Under the overhanging head of a robot's tower, a depth camera looks down at the floor ahead. Please design what holds it; one at the front and one at the rear make 500 a year.

Take x out from the tower's middle and z up from the floor. The support is an aluminium upright whose outer face is at x = 88, with M4 threads at z = 1,778 and 1,794 on the camera's centre line. The camera weighs 75 g and is 80 mm wide, 30 mm high and 16 mm deep. It looks down and outwards, 28° from the vertical. Its back has two M3 threads, 20 mm apart across the robot, and the point midway between them is at x = 134.3, z = 1,839.

The robot shakes as it crosses floor joints, and the picture should stay steady. The camera is screwed on after this piece is in place.

The camera is light and its place is fixed, so a bent strip is enough: 2 mm of 5052 aluminium, 32 mm wide, laser cut and bent once. This alloy bends without cracking at a 2.5 mm inside radius.

One leg lies on the upright from z = 1,770, with two 4.5 mm holes. Above the upper screw, near z = 1,816, the strip turns outwards and rises at 28°. Its underside is then parallel to the camera's back, and the camera hangs from it on two M3 screws through 3.4 mm holes. The strip ends 12 mm past these screws, which are driven from above.

The free length is about 50 mm on the slope and 20 mm on the leg. That gives some 15 N/mm at the camera, and with 75 g a natural frequency of roughly 70 Hz, well above the slow sway of the tower. It still has to be tried on a rough floor.

The part in CadQuery (millimetres):

```python
"""Head bracket."""

import math
import cadquery as cq

CLEAR = {2.2: 2.4, 3: 3.4, 4: 4.5, 5: 5.5, 6: 6.6, 8: 9}  # ISO 273 clearance holes
COLUMN_X = 108.5
CHIN_Z = 1797
CHIN_ANGLE = 28
CHIN_SENSOR_X = 146
BEND_R = {2: 2.5, 3: 4, 4: 5, 5: 6}  # inside radius by sheet thickness
UPRIGHT = (20, 40)
UPRIGHT_X = 78
UPRIGHT_FACE = UPRIGHT_X + UPRIGHT[0] / 2
DEPTH_CAMERA = (80, 30, 16)
DEPTH_HOLES = 20
CHIN_BACK = 9
CHIN_SCREWS = (1778, 1794)
SHEET = 2
WIDTH = 32
REACH = 12


def tan(degrees):
    return math.tan(math.radians(degrees))


def cos(degrees):
    return math.cos(math.radians(degrees))


def sin(degrees):
    return math.sin(math.radians(degrees))


CHIN = cq.Plane(
    origin=(CHIN_SENSOR_X, 0, CHIN_Z + (CHIN_SENSOR_X - COLUMN_X) * tan(CHIN_ANGLE)),
    xDir=(0, 1, 0),
    normal=(sin(CHIN_ANGLE), 0, -cos(CHIN_ANGLE)),
)


def knee(x, deep):
    """The height at x of a face that lies so deep under the chin."""
    point = CHIN.toWorldCoords((0, 0, -deep))
    return point.z + (x - point.x) * tan(CHIN_ANGLE)


# The strip runs up the upright's outer face, then along the back of the camera
front = CHIN_BACK + DEPTH_CAMERA[2]
back = front + SHEET
inside = (UPRIGHT_FACE + SHEET, knee(UPRIGHT_FACE + SHEET, front))
outside = (UPRIGHT_FACE, knee(UPRIGHT_FACE, back))
tip_front = CHIN.toWorldCoords((0, REACH, -front))
tip_back = CHIN.toWorldCoords((0, REACH, -back))
end = min(CHIN_SCREWS) - 8

bracket = (
    cq.Workplane("XZ")
    .polyline([
        (UPRIGHT_FACE, end),
        (UPRIGHT_FACE + SHEET, end),
        inside,
        (tip_front.x, tip_front.z),
        (tip_back.x, tip_back.z),
        outside,
    ])
    .close()
    .extrude(WIDTH / 2, both=True)
    .edges(cq.selectors.NearestToPointSelector((inside[0], 0, inside[1])))
    .fillet(BEND_R[SHEET])
    .edges(cq.selectors.NearestToPointSelector((outside[0], 0, outside[1])))
    .fillet(BEND_R[SHEET] + SHEET)
)

camera_holes = (
    cq.Workplane(CHIN)
    .workplane(offset=-front - SHEET / 2)
    .pushPoints([(k * DEPTH_HOLES / 2, 0) for k in (-1, 1)])
    .circle(CLEAR[3] / 2)
    .extrude(SHEET, both=True)
)
upright_holes = (
    cq.Workplane("YZ", origin=(UPRIGHT_FACE + SHEET / 2, 0, 0))
    .pushPoints([(0, z) for z in CHIN_SCREWS])
    .circle(CLEAR[4] / 2)
    .extrude(SHEET, both=True)
)

result = bracket.cut(camera_holes).cut(upright_holes)
```
